Background: a vertical motor stands on the carriage plate of a dispensing machine. This cover wraps its front and sides. A separate roof, welded on top, carries the end of a cable chain.

From the plate's front face and top edge, in mm:
- Plate: 312 wide, 15 thick, with M4 threads in both side edges at mid-thickness, 15 and 55 below the top.
- Motor and its mount: up to 62 ahead of the face; the motor ends 89 above the top.
- Roof: underside 101 above the top.
- A moving slide comes up to 74 below the top. Another moving part passes 91 ahead of the face; the hoses and the bracket of a second chain on its back reach to 70 ahead. At its lowest, its top is 74 below the plate's top.
- A fixed wall lies 21 behind the face.
- The chain puts 20 N on the roof.
- The cover should come off toward the front.
- 200 a year.

To come off forward it must be open at the back, so it is a U of DC01 sheet, 1.5 mm, with two bends and a powder coat.

Its front stands 66.5 mm ahead of the plate's face. That leaves 3 mm inside to the motor mount and 3.5 mm outside to the chain bracket that passes. The sides reach back 15 mm, level with the plate's rear, and stay 6 mm clear of the wall. In height it runs from the roof to 69 mm below the plate's top, 5 mm above the slide's highest point. It comes off with the chain undone from the roof and the passing part at its lowest, 5 mm below the hood.

The inside is 313 mm wide for a 312 mm plate. Half a millimetre of play on each side lets a painted hood slide on. The open sides then spring in as the four M4 screws are tightened. Their holes are 4.5 mm. The chain's 20 N goes down two full side walls, so 1.5 mm is ample.

CAD program (build123d, mm):

```python
"""Hood. Its open sides spring in by their play, with some 20 N, as the screws are done up.

z = 0 is its top edge, 101 above the plate's top; the plate's face lies on y = -21, and the front looks toward -y.
HOOD_Z and HOOD_SCREW_Z are heights in the machine, where the plate's top is at 1300.
"""

from build123d import *

UP = (0, 0, 1)
RIGHT = (1, 0, 0)
SKIN = 1.5
CLEAR = {3: 3.4, 4: 4.5, 5: 5.5, 6: 6.6, 8: 9, 10: 11}
CARRIAGE_FACE = -21
CARRIAGE_T = 15
CARRIAGE_HALF = (91, 156)
HOOD_FRONT = -87.5
HOOD_Z = (1231, 1401)
HOOD_SCREW_Z = (1245, 1285)
HOOD_PLAY = 0.5


def grid(xs, ys, zs):
    return [(x, y, z) for x in xs for y in ys for z in zs]


def at(point, way=UP, along=None):
    return Plane(point, x_dir=along, z_dir=way).location


def spots(points, way=UP, on=Location()):
    return [on * at(p, way) for p in points]


def holes(points, face, d, depth, lead_in=0):
    """Holes into the face that looks the given way."""
    with Locations(*spots(points, face)):
        Cylinder(d / 2, depth, align=(Align.CENTER, Align.CENTER, Align.MAX), mode=Mode.SUBTRACT)
        if lead_in:
            Cone(d / 2, d / 2 + lead_in, lead_in, align=(Align.CENTER, Align.CENTER, Align.MAX), mode=Mode.SUBTRACT)


def prism(face, start, end, plane=Plane.XY, mode=Mode.ADD):
    extrude(plane.offset(start) * face, end - start, dir=plane.z_dir, mode=mode)


def outline(points):
    """A face from its corners (x, y) or (x, y, radius)."""
    face = Face(Wire.make_polygon([p[:2] for p in points]))
    for x, y, r in (p for p in points if len(p) > 2):
        face = face.fillet_2d(r, [face.vertices().sort_by_distance((x, y, 0))[0]])
    return face


def folded(points, t, radii=None):
    """The section of a bent sheet, whose thickness lies left of the line; radii are the inner ones."""
    line = [Vector(*p) for p in points]
    lefts = [Vector(a.Y - b.Y, b.X - a.X).normalized() * t for a, b in zip(line, line[1:])]
    near, far = [points[0]], [tuple(line[0] + lefts[0])[:2]]
    for corner, a, b, r in zip(line[1:], lefts, lefts[1:], radii or [t] * len(line)):
        other, to_left = corner + (a + b) / (1 + a.dot(b) / t ** 2), a.cross(b).Z > 0
        near.append((corner.X, corner.Y, r + t * to_left))
        far.append((other.X, other.Y, r + t * (not to_left)))
    return outline(near + [points[-1], tuple(line[-1] + lefts[-1])[:2]] + far[::-1])


HOOD_HALF = CARRIAGE_HALF[1] + HOOD_PLAY + SKIN

back = CARRIAGE_FACE + CARRIAGE_T
with BuildPart() as hood:
    prism(folded([(-HOOD_HALF, back), (-HOOD_HALF, HOOD_FRONT), (HOOD_HALF, HOOD_FRONT), (HOOD_HALF, back)], SKIN), HOOD_Z[0] - HOOD_Z[1], 0)
    holes(grid([HOOD_HALF], [back - CARRIAGE_T / 2], [z - HOOD_Z[1] for z in HOOD_SCREW_Z]), RIGHT, CLEAR[4], 2 * HOOD_HALF)

result = hood.part
```
